A coloured panel trims the chest of a toy robot and keeps a lamp window from coming out forwards. It is glued in a recess 1.15 mm deep in the curved white ABS shell, which widens from 26.5 mm at z 27.3 to 38.3 mm at z 70.5 and on over the sloping top, back to 9.35 mm ahead of the neck's axis (z is from the torso's underside). The shell offers four 1.55 mm holes at x ±10.5, z 31 and x ±16.2, z 62; the window stands through from z 36.2 to 64.6, 16 mm wide at the bottom and 26 mm at the top, and has a flange round it, 1.6 mm wide (1.2 mm along the bottom), whose face lies 1.1 mm below the shell's skin; the neck is 22 mm round; and 100,000 are needed a year, to take knocks and fingers indoors.

Colour in one area could come from masking the white shell, but a separate piece gives a crisp edge and also retains the window. It is ABS like the shell, so one glue suits both, moulded and then painted with the glue faces masked.

The panel follows the chest's curve at 1.1 mm thick. In a 1.15 mm recess that leaves 0.1 mm for glue and sets its face 0.05 mm proud. There is 0.15 mm of play round the edge.

Four pegs, 1.4 mm thick and 1.8 mm long, place it while the glue sets. They point straight back, as the mould opens.

The window's opening has 0.1 mm of play all round, so the panel laps the window's flange by 1.5 mm, and by 1.1 mm along the bottom. At the top a 22.6 mm round notch clears the neck.

CAD program (FreeCAD, mm):

```python
"""Chest panel."""

import math

import FreeCAD as App
import Part
from FreeCAD import Vector

Y = Vector(0, 1, 0)
Z = Vector(0, 0, 1)
LEFT = 1
RIGHT = -1
FRONT = -1
SIDES = (LEFT, RIGHT)
SKIN_DRAFT = 1.5
LEAN = math.tan(math.radians(SKIN_DRAFT))
NECK_D = 22
TORSO_ROWS = [(-3, 23.4, 9, 15.5), (1, 24.2, 12.5, 19.8), (5, 25, 15.3, 23), (11, 26.2, 18, 25.6), (22, 28.4, 20.8, 27.6), (37, 31.6, 22.6, 28.5), (52, 34.3, 22, 28.2), (64, 35.5, 19, 26.8), (80, 35.5, 13.5, 23.4)]
TORSO_HIGH, TORSO_BEVEL = 77.5, 2.4
TORSO_TOP = [(10, 77.2), (17, 73.6), (31, 69.2)]  # depth, z
PANEL = [(13.1, 27.3, 0.6), (19, 70.5, 0), (22, 82, 0)]
PANEL_END = -9.5
PANEL_T = 1.05
PANEL_PEGS, PANEL_PEG = [(s * x, z) for x, z in ((10.5, 31), (16.2, 62)) for s in SIDES], (1.4, 1.8)  # across, long
WINDOW = [(8, 36.2, 6), (13, 64.6, 4.5)]


def bezier(*poles):
    """An edge along a Bezier curve."""
    line = Part.BezierCurve()
    line.setPoles(list(poles))
    return line.toShape()


def outline(corners, y, grow=0.0):
    """An upright face at y through corners (x, z, radius), which are one side of it."""
    corners = [*corners, *[(-x, z, r) for x, z, r in corners[::-1]]]
    points = [Vector(x, y, z) for x, z, r in corners]
    edges, ends = [], []
    for k, p in enumerate(points):
        before = (points[k - 1] - p).normalize()
        after = (points[(k + 1) % len(points)] - p).normalize()
        half = before.getAngle(after) / 2
        inward = (before + after).normalize()
        r = corners[k][2] + grow if corners[k][2] else 0
        p = p - inward * (grow / math.sin(half))
        reach = r / math.tan(half)
        ends.append((p + before * reach, p + inward * (r / math.sin(half) - r), p + after * reach, r))
    for k, (a, middle, b, r) in enumerate(ends):
        if r:
            edges.append(Part.Arc(a, middle, b).toShape())
        edges.append(Part.makeLine(b, ends[(k + 1) % len(ends)][0]))
    return Part.Face(Part.Wire(edges))


def curve(rows, at):
    """The sizes at any station, on smooth curves through the rows that never overshoot them."""
    k = min(max(sum(r[0] <= at for r in rows) - 1, 0), len(rows) - 2)

    def slope(i, j):
        p, q = ((rows[n + 1][j] - rows[n][j]) / (rows[n + 1][0] - rows[n][0]) for n in (max(i - 1, 0), min(i, len(rows) - 2)))
        return 2 * p * q / (p + q) if p * q > 0 else 0

    h = rows[k + 1][0] - rows[k][0]
    t = (at - rows[k][0]) / h
    return [(1 + 2 * t) * (1 - t) ** 2 * rows[k][j] + t * (1 - t) ** 2 * h * slope(k, j) + t * t * (3 - 2 * t) * rows[k + 1][j] + t * t * (t - 1) * h * slope(k + 1, j) for j in range(1, len(rows[0]))]


def even(rows, count):
    """Rows at even steps along the skin: a loft through uneven sections bulges."""
    run = [0]
    for a, b in zip(rows, rows[1:]):
        run.append(run[-1] + math.hypot(b[0] - a[0], max(abs(v - u) for u, v in zip(a[1:], b[1:]))))
    return [curve([(s, *r) for s, r in zip(run, rows)], run[-1] * k / (count - 1)) for k in range(count)]


def eased(corners):
    """A closed section through corners (point, ease); each is blended over its ease."""
    edges, ends = [], []
    for k, (p, ease) in enumerate(corners):
        before, after = corners[k - 1][0], corners[(k + 1) % len(corners)][0]
        ends.append((p + (before - p).normalize() * ease, p, p + (after - p).normalize() * ease, ease))
    for k, (a, p, b, ease) in enumerate(ends):
        if ease:
            edges.append(bezier(a, p, b))
        edges.append(Part.makeLine(b, ends[(k + 1) % len(ends)][0]))
    return Part.Wire(edges)


def torso_half(wall):
    """The torso before its seam, less a wall."""
    sections = []
    for z, half, corner, middle in even(TORSO_ROWS, 12):
        half, corner, middle, bevel = half - wall, corner - wall * 1.05, middle - wall * 1.05, TORSO_BEVEL - wall * 0.4
        edge, bow = half - corner * LEAN, FRONT * (middle + (middle - corner) / 3)
        left = [Vector(half, -FRONT, z), Vector(edge, FRONT * (corner - 1.3 * bevel), z), Vector(edge - bevel, FRONT * corner, z)]
        right = [Vector(-p.x, p.y, p.z) for p in left]
        line = [*right[::-1], *left]
        sections.append(Part.Wire([bezier(left[2], Vector(edge / 2, bow, z), Vector(-edge / 2, bow, z), right[2]), *(Part.makeLine(a, b) for a, b in zip(line, line[1:]))]))
    *slope, last = [(FRONT * y, z - wall * (1.15 if k else 1)) for k, (y, z) in enumerate(TORSO_TOP)]
    profile = [((-2 * FRONT, wall - 2 * LEAN), 0), ((-2 * FRONT, TORSO_HIGH - wall), 0), *((p, 3) for p in slope), (last, 0), ((last[0], wall + abs(last[0]) * LEAN), 0)]
    face = Part.Face(eased([(Vector(0, *p), ease) for p, ease in profile]))
    block = face.extrude(Vector(45, 0, 0)).fuse(face.extrude(Vector(-45, 0, 0))).removeSplitter()
    return Part.makeLoft(sections, True, False, False, 8).common(block)


CHEST = -5  # profiles here are extruded forward through the chest

panel = outline(PANEL, PANEL_END).extrude(Y * -25)
panel = panel.common(torso_half(-0.05)).cut(torso_half(PANEL_T))

pegs = Part.makeCompound([Part.makeCylinder(PANEL_PEG[0] / 2, 30, Vector(x, CHEST, z), Y * -1) for x, z in PANEL_PEGS])
pegs = pegs.common(torso_half(PANEL_T / 2)).cut(torso_half(PANEL_T + PANEL_PEG[1]))
panel = panel.fuse(pegs)

panel = panel.cut(outline(WINDOW, CHEST, grow=0.1).extrude(Y * -30))
panel = panel.cut(Part.makeCylinder((NECK_D + 0.6) / 2, 10, Z * (TORSO_HIGH - 8)))

result = panel
Part.show(result)
```
